This is the moving blade of a ratchet lopper. It slides past a fixed hook and is pushed at its tail by a pin.

Datum: pivot centre on the hook's face, blade shut, x toward the tip; mm.

- Pivot bolt: 9.85 diameter, with two flats 8.0 apart, facing along x; it must turn with the blade.
- Hook: hollow of radius 55 about (57.0, 17.5).
- Drive pin: 6 diameter, at (-46.2, -12.7) when shut. It needs five holding positions, the farthest 78 from the pivot, and must step inward when the load eases.
- Stop stud: 9 diameter, at (-45.7, 13.0).
- Lever, in the blade's plane: 22 wide, round-ended about (14, -49.5). The blade must meet it at 48° open, and before the drive links fold flat.
- Links pass 5.2 above and 0.1 below the hook's face.
- Load: 6 kN at the pin, 400 N·m about the pivot.
- Sap and rain; 50,000 a year.

An edge that lasts and notches that don't crush both call for hard steel, so the blade is blanked from O1, hardened to 55 HRC, ground to 3.9 mm and painted. The edge is honed last.

The edge is a 60 mm arc reaching 108 mm from the pivot. A 25° honed band, 1.3 mm wide, backs onto an 8° grind. Both lie on the side away from the hook, so the sliding face stays flat. They start 7 and 4 mm ahead of the heel, which keeps its full thickness and a 5 mm radius where bending concentrates.

The slot's five notches are 7.7 mm apart and 3.05 mm in radius, close to the pin's 3 mm. A 55° flank holds the thrust, and a 30° ramp lets the pin step inward. A hollow 0.4 mm deep spreads the stud's load. A lobe of 15 mm radius stops the links folding, and a horn ends the opening.

The part in CadQuery (millimetres):

```python
"""Blade."""

from math import cos, radians, sin, tan
import cadquery as cq


def polar(length, angle):
    return cq.Vector(length * cos(radians(angle)), length * sin(radians(angle)))


def placed(location, point):
    """Where a point of the location's own frame lies."""
    return cq.Vector(*(location * cq.Location(point)).toTuple()[0])


UP = cq.Vector(0, 0, 1)
GRIND = 0.1
BLADE_T = 4 - GRIND
PAWL_D = 6
PIVOT_D = 10
KEY_FLATS = 8
KEY_PLAY = 0.3  # across the flats, which are headed, in a hole that is punched and coated
LEVER_ANGLE = 6.5
LEVER_PIVOT = cq.Vector(14, -49.5)
LEVER_W = 22
LINK_PIVOT = cq.Vector(-34, 0)
PAWL = polar(48.5, 116.5)
LEVER_OPEN = 67.6
BLADE_OPEN = 48.3
HORN_R = 5.5
HORN_ANGLE = 115
SEAT, SEAT_R = 0.4, 0.55  # depth of the hollow that spreads the stud's load, and its radius over the stud's diameter
HORN = placed(cq.Location(cq.Vector(0, 0, 0), UP, -BLADE_OPEN),
              LEVER_PIVOT + polar(LEVER_W / 2 + HORN_R, 90 + LEVER_ANGLE + LEVER_OPEN))
EDGE_CENTRE, EDGE_R, TIP_ANGLE, HEEL_ANGLE = cq.Vector(55.5, 16.5), 60, -30.3, -140
BEVELS, BEVEL_ARC = ((0.02, 25, -133), (0.45, 8, -136)), 125  # honed edge and wide grind: height at the edge, angle, start
TIP, HEEL = (EDGE_CENTRE + polar(EDGE_R, a) for a in (TIP_ANGLE, HEEL_ANGLE))
BLADE = [(-85.7, -3.3, 10.5), (-1, 22.1, 43, -310), (96.5, -9.6, 5), (TIP.x, TIP.y, 0, EDGE_R), (HEEL.x, HEEL.y, 5),
         (-7, -22, 12), (-14.6, -18.8, 3), (-50, -20.5, 0), (-60, -23.3, 0), (-85.7, -21.8, 8.5)]
LOBE, LOBE_R = cq.Vector(-58.8, -22), 15
NOTCHES, NOTCH_PITCH, SLOT_ANGLE, SLOT_FLOOR = 5, 7.7, -3.7, 5.2
FLANK, RAMP, NOTCH_R, TOOTH_R = 55, 30, PAWL_D / 2 + 0.05, 1
STUD_D = 9
STUD_ALONG = 43
AT_LEVER = cq.Location(LEVER_PIVOT, UP, LEVER_ANGLE)
AT_SLOT = cq.Location(placed(AT_LEVER, LINK_PIVOT + PAWL), UP, SLOT_ANGLE)
BACK = (cq.Vector(*BLADE[1][:2]) - cq.Vector(*BLADE[0][:2])).normalized()
STUD = cq.Vector(*BLADE[0][:2]) + BACK * STUD_ALONG + UP.cross(BACK) * (STUD_D / 2 - SEAT)


def round_corner(body, x, y, radius):
    """Fillet the upright edge nearest to (x, y)."""
    nearest = cq.selectors.NearestToPointSelector((x, y, BLADE_T / 2))
    return body.edges("|Z").edges(nearest).fillet(radius)


def outline(corners):
    """A plate through corners (x, y, corner radius[, radius of the next side])."""
    sides = cq.Workplane("XY").moveTo(*corners[0][:2])
    for here, there in zip(corners, corners[1:] + corners[:1]):
        if len(here) > 3:
            sides = sides.radiusArc(there[:2], here[3])
        else:
            sides = sides.lineTo(*there[:2])
    plate = sides.close().extrude(BLADE_T)
    for x, y, radius, *_ in corners:
        if radius:
            plate = round_corner(plate, x, y, radius)
    return plate


def ratchet_slot():
    """Each notch has a steep flank that takes the thrust, and a ramp that leads to the next."""
    apex = polar(NOTCH_R / cos(radians(FLANK + RAMP) / 2), 90 + (FLANK - RAMP) / 2)
    tooth = polar(NOTCH_PITCH * sin(radians(RAMP)) / sin(radians(FLANK + RAMP)), 180 + FLANK)
    corners = []
    for k in reversed(range(NOTCHES)):
        x = apex.x - k * NOTCH_PITCH
        corners += [(x + tooth.x, apex.y + tooth.y, TOOTH_R), (x, apex.y, NOTCH_R)]
    far, near = corners[0][0], NOTCH_R + 0.7
    ramp_end = apex.y - (near - apex.x) * tan(radians(RAMP))
    return outline([*corners, (near, ramp_end, NOTCH_R), (near, -SLOT_FLOOR, 2.5), (far, -SLOT_FLOOR, 3)])


def keyhole():
    """A hole with two flats, for a pivot bolt."""
    flats = cq.Workplane("XY").rect(KEY_FLATS + KEY_PLAY, 2 * PIVOT_D).extrude(BLADE_T)
    return cq.Workplane("XY").circle(PIVOT_D / 2).extrude(BLADE_T).intersect(flats)


def seat(centre, d, way):
    """The hollow in an edge for a pin that meets it from that way."""
    middle = centre + way * ((SEAT_R - 0.5) * d)
    return cq.Workplane("XY").center(middle.x, middle.y).circle(SEAT_R * d).extrude(BLADE_T)


def blade_blank():
    lobe = cq.Workplane("XY").center(LOBE.x, LOBE.y).circle(LOBE_R).extrude(BLADE_T)
    middle = HORN + polar(8, HORN_ANGLE)
    horn = (
        cq.Workplane("XY")
        .center(middle.x, middle.y)
        .slot2D(2 * 8 + 2 * HORN_R, 2 * HORN_R, HORN_ANGLE)
        .extrude(BLADE_T)
    )
    blank = outline(BLADE).union(lobe).union(horn)
    for x, y, radius in ((LOBE.x - LOBE_R, LOBE.y - 1, 3.5), (LOBE.x + LOBE_R, LOBE.y, 3.5), (HORN.x + 3, HORN.y + 8, 2)):
        blank = round_corner(blank, x, y, radius)
    return (
        blank.cut(keyhole())
        .cut(ratchet_slot().val().moved(AT_SLOT))
        .cut(seat(STUD, STUD_D, UP.cross(BACK)))
    )


blade = blade_blank()
for height, angle, start in BEVELS:
    rise, top = tan(radians(angle)), BLADE_T + 0.5
    bevel = (
        cq.Workplane(cq.Plane(EDGE_CENTRE, polar(1, start), polar(1, start - 90)))
        .polyline([(EDGE_R + 1, height - rise), (EDGE_R + 1, top), (EDGE_R - (top - height) / rise, top)])
        .close()
        .revolve(BEVEL_ARC, (0, 0, 0), (0, 1, 0))
    )
    blade = blade.cut(bevel)

result = blade
```
